- A folding propeller blade swings on this pin, 105° each way.
- Datum: top of the lower plate, which is 4 mm thick with an 8 mm hole. Only 1.5 mm is free beneath that plate.
- An upper plate, 2.5 mm thick with a 6 mm hole, has its underside 8.1 mm above the datum. The pin must set this distance and hold the plate down.
- Between them sit the blade's root, with an 8 mm bush, its washers and a light spring. The plates must not squeeze the blade.
- At 6,000 rpm the blade pulls sideways with an estimated 1.8 kN, centred 4.35 mm above the datum.
- Outdoors, with dust.
- 3,600 needed a year.

Held by the lower plate alone, the pin would lever its hole open with every run-up. It is therefore supported at both ends and works in double shear.

The lower end is pressed into its plate with about 0.03 mm of interference. A 10 mm head, 1 mm thick, stops it from below and fits the free space. The running length is 7.96 mm across. At 8.1 mm it steps down to a 5.98 mm pilot, and the upper plate sits on this shoulder. An M4 screw in the pin's end clamps plate to shoulder, so only the spring presses the blade. The pilot is 2.3 mm long, just under the plate's thickness, so that the screw's head bears on the plate.

By leverage the pilot takes 6.35/11.25 of the pull, 1.02 kN. Round the threaded hole 15.5 mm² is left, so shear is 66 MPa. Stainless 420 is turned, then hardened and ground to resist wear from the bush.

CAD program (FreeCAD, mm):

```python
"""Pivot pin. Pressed into the seat and piloted in the cap, it takes the blade's pull in double shear. The pivot screw seats the cap on its shoulder,
so that only the wave washer presses the blade: 25 N, for 0.08 N m of friction.
The seat is the lower plate, the cap the upper one. z = 0 is the seat's underside, 4 mm below the brief's datum."""

import FreeCAD as App
import Part
from FreeCAD import Vector

PIVOT_D = 8
PIVOT_PLAY, PIVOT_PRESS, PIVOT_HEAD_D, PIVOT_HEAD_L, PIVOT_PILOT_D, PIVOT_PILOT_L, PIVOT_TAP_DEPTH = 0.04, 0.03, 10, 1, 6, 2.3, 9
SEAT_T = 4
BLADE_ROOT_T = 6.5
BLADE_WASHER_T = 0.5
WAVE_H = 0.6
PROP_GAP = WAVE_H + BLADE_ROOT_T + 2 * BLADE_WASHER_T

PIVOT_SHOULDER = SEAT_T + PROP_GAP
PIVOT_TOP = PIVOT_SHOULDER + PIVOT_PILOT_L
PIVOT_PILOT_R, PIVOT_R, PIVOT_PRESS_R = (PIVOT_PILOT_D - PIVOT_PLAY / 2) / 2, (PIVOT_D - PIVOT_PLAY) / 2, (PIVOT_D + PIVOT_PRESS) / 2
PIVOT_OUTSIDE = [(PIVOT_PILOT_R - 0.3, PIVOT_TOP), (PIVOT_PILOT_R, PIVOT_TOP - 0.3), (PIVOT_PILOT_R, PIVOT_SHOULDER), (PIVOT_R - 0.2, PIVOT_SHOULDER), (PIVOT_R, PIVOT_SHOULDER - 0.2),
                 (PIVOT_R, SEAT_T + 0.3), (PIVOT_PRESS_R, SEAT_T), (PIVOT_PRESS_R, 0), (PIVOT_HEAD_D / 2, 0), (PIVOT_HEAD_D / 2, -PIVOT_HEAD_L)]

points = [Vector(x, 0, z) for x, z in [*PIVOT_OUTSIDE, (0, -PIVOT_HEAD_L), (0, PIVOT_TOP)]]
outline = Part.Face(Part.makePolygon(points + points[:1]))
pin = outline.revolve(Vector(0, 0, 0), Vector(0, 0, 1), 360)
pin = pin.cut(Part.makeCylinder(4 / 2, PIVOT_TAP_DEPTH, Vector(0, 0, PIVOT_TOP - PIVOT_TAP_DEPTH)))

result = pin
Part.show(result)
```
